Pressing this button frees a thigh cuff to slide along its bar; letting go locks it. 400 a year.

All positions are from the bar's centre line, front negative.
- The bar is a tube 20 mm deep, slotted 4.2 mm wide through its front and rear walls.
- A locking collar, 7.5 to 15.5 mm behind the centre, has an M3 thread right through and a screwdriver slot 1.5 mm deep in its rear end. The button must carry it and seat it firmly.
- In front, the cuff has a 12.6 mm bore from its face at -24 mm to a floor at -19 mm, then an 8 mm bore to a spring seat at -13 mm, then a 4.6 mm hole.
- The spring is 7 mm across and must be 9 mm long at rest. It pushes with about 5 N, and 9 N when pressed.
- Stroke: 3 mm, ending on the bore's floor.
- A gloved thumb works it. Sweat and dust.

Everything sits on one axis, so the button is a single turned piece, 39.5 mm long. Sweat and rubbing would wear a coating through, so it is 303 stainless, passivated.

The head is 12 mm across, which guides it in the bore, and 4 mm thick. Its underside rests at -22 mm. That gives the spring its 9 mm and leaves exactly 3 mm to the floor. The face then stands 2 mm out of the cuff, where a glove can find it, with a 1 mm chamfer round the edge.

A 4 mm stem runs through the spring, and through the slots with 0.2 mm to spare. At 7.5 mm it steps down to an M3 thread, and the collar tightens against this shoulder. A relief groove 1.1 mm long lets the thread run out, so the collar seats fully. The thread ends at 13.5 mm, just short of the screwdriver slot's floor.

A plain round head would turn along while the collar is tightened: only 2 mm of it stands out of the cuff, and 1 mm of that is chamfer, so fingers or pliers can't hold it firmly. So a screwdriver slot is milled right across its face, 1.5 mm wide and 1.5 mm deep, which leaves 2.5 mm of head beneath. One screwdriver holds the button there while another seats the collar from the rear.

The part in build123d (millimetres):

```python
"""Cuff button."""

from build123d import *

RELIEF = (0.35, 1.1)
BAR_W = 20
BUTTON_D = 12
BUTTON_T = 4
BUTTON_FACE = 26
BUTTON_STEM = 4
COLLAR_NOSE = (6, 2.5)
BUTTON_THREAD = 6
BUTTON_SLOT = 1.5  # width and depth


def relief(radius, shoulder):
    """The groove in which a thread runs out above a shoulder."""
    return [(radius - RELIEF[0], shoulder), (radius - RELIEF[0], shoulder + RELIEF[1]), (radius, shoulder + RELIEF[1])]


COLLAR_START = BAR_W / 2 - COLLAR_NOSE[1]


def button_outline():
    head, stem, end = BUTTON_D / 2, BUTTON_STEM / 2, COLLAR_START + BUTTON_THREAD
    return [(0, -BUTTON_FACE), (head - 1, -BUTTON_FACE), (head, 1 - BUTTON_FACE), (head, BUTTON_T - BUTTON_FACE), (stem, BUTTON_T - BUTTON_FACE), (stem, COLLAR_START), *relief(1.5, COLLAR_START), (1.5, end - 0.4), (1.1, end), (0, end)]


outline = button_outline()

with BuildPart() as piece:
    with BuildSketch(Plane.XZ):
        Polygon(*outline, align=None)
    revolve(axis=Axis.Z)
    with Locations((0, 0, -BUTTON_FACE)):  # screwdriver slot, which holds the button while the collar is tightened
        Box(BUTTON_D + 1, BUTTON_SLOT, BUTTON_SLOT, align=(Align.CENTER, Align.CENTER, Align.MIN), mode=Mode.SUBTRACT)

result = piece.part
```
